A pipe crawler's wheels are joined by gears in a sealed side room, and this part carries an idler gear and closes the hole through which it is fitted. Measured inward from the side cover's outer face: the cover is 8 mm thick with a 38 mm bore, the gear's 12 x 28 x 8 ball bearing lies from 9 to 17 mm, and the hull behind it has a blind 12 mm hole from 17 to 27 mm. Round its bore the cover has three blind M3 holes on a 46 mm circle, one at the top, for screws that go in by 5 mm. The gear is already inside, hanging loosely between its neighbours, when the part goes in from outside. Its two meshes push the bearing sideways with up to 1.15 kN. Outside are water and grit, with up to 0.5 bar either way across the cover, and a wheel turns 8 mm from the cover's face. The workshop must be able to pull the part out again. We need 600 a year.

One turned piece of 6061-T6 does both jobs, with journal and spigot cut in one chucking so that they share an axis. The pin is held at both ends: its 11.97 mm nose in the hull's hole, its 37.95 mm spigot in the cover. With supports about 18 mm apart, 1.15 kN bends the 12 mm journal to roughly 30 MPa, so aluminium is enough.

A 2.5 mm cone on the nose picks up the sagging bearing and lifts the gear into line. The 16.5 mm shoulder holds the bearing's inner ring against the hull.

An O-ring in the spigot seals the bore. The 54 mm flange is 3 mm thick and takes three M3 screws, whose heads end 6 mm from the cover, clear of the wheel. Three more holes, tapped M3, let the same screws, 8 mm long, jack the pin out by 5 mm, which frees the O-ring. The journal needs up to 9.5 mm to leave the bearing, so M3 x 14 screws in the same holes push it the rest of the way.

The part in OpenSCAD (millimetres):

```openscad
// Idler pin. Flanged pin: it closes the cover, carries the idler's bearing and ends in the hull. Its cone picks up the idler, which hangs between its two neighbours.
// z points outward from the crawler's centre plane; the side cover's outer face is at z = 55.

$fn = 96;
eps = 0.01;

CLEAR = 3.4;         // M3 clearance hole
BEARING = [12, 8];   // 6001: bore and width
GROOVE = [2, 1.15];  // 1.5 O-ring cord: groove width and depth
SLIP = 0.03;
SPIGOT = 0.05;
HULL_Y = 47;
COVER_Y = 55;
IDLER_BEARING = 38;
CARRIER_D = 54;
CARRIER_BORE = 38;
CARRIER_PCD = 46;
CARRIER_Y = 58;
CARRIER_RING = 52;

spigot = CARRIER_BORE - SPIGOT;
journal = BEARING[0];
width = BEARING[1];
start = HULL_Y + 1.5;

tip = IDLER_BEARING - 9.5;
tip_chamfer = 2.5;
spigot_chamfer = 0.8;
flange_chamfer = 0.5;
shoulder = 16.5;
groove_root = round(spigot) - 2 * GROOVE[1];


module bolt_circle(d, count, start = 0) {
    for (k = [0 : count - 1])
        rotate(start + k * 360 / count)
            translate([d / 2, 0, 0])
                children();
}

// Hole through the flange
module bore(d) {
    translate([0, 0, COVER_Y - eps])
        cylinder(d = d, h = CARRIER_Y - COVER_Y + 2 * eps);
}

module pin_body() {
    rotate_extrude()
        polygon([
            [0, tip],
            // journal with its cone
            [(journal - SLIP) / 2 - tip_chamfer, tip],
            [(journal - SLIP) / 2, tip + tip_chamfer],
            [(journal - SLIP) / 2, IDLER_BEARING - 1],
            [journal / 2, IDLER_BEARING - 0.5],
            [journal / 2, IDLER_BEARING + width],
            // bearing shoulder
            [shoulder / 2, IDLER_BEARING + width],
            [shoulder / 2, start],
            // spigot with its O-ring groove
            [spigot / 2 - spigot_chamfer, start],
            [spigot / 2, start + spigot_chamfer],
            [spigot / 2, CARRIER_RING - GROOVE[0] / 2],
            [groove_root / 2, CARRIER_RING - GROOVE[0] / 2],
            [groove_root / 2, CARRIER_RING + GROOVE[0] / 2],
            [spigot / 2, CARRIER_RING + GROOVE[0] / 2],
            [spigot / 2, COVER_Y],
            // flange
            [CARRIER_D / 2, COVER_Y],
            [CARRIER_D / 2, CARRIER_Y - flange_chamfer],
            [CARRIER_D / 2 - flange_chamfer, CARRIER_Y],
            [0, CARRIER_Y]
        ]);
}

difference() {
    pin_body();

    // carrier screws
    bolt_circle(CARRIER_PCD, 3, 90) bore(CLEAR);

    // carrier jacks
    bolt_circle(CARRIER_PCD, 3, 30) bore(3);
}
```
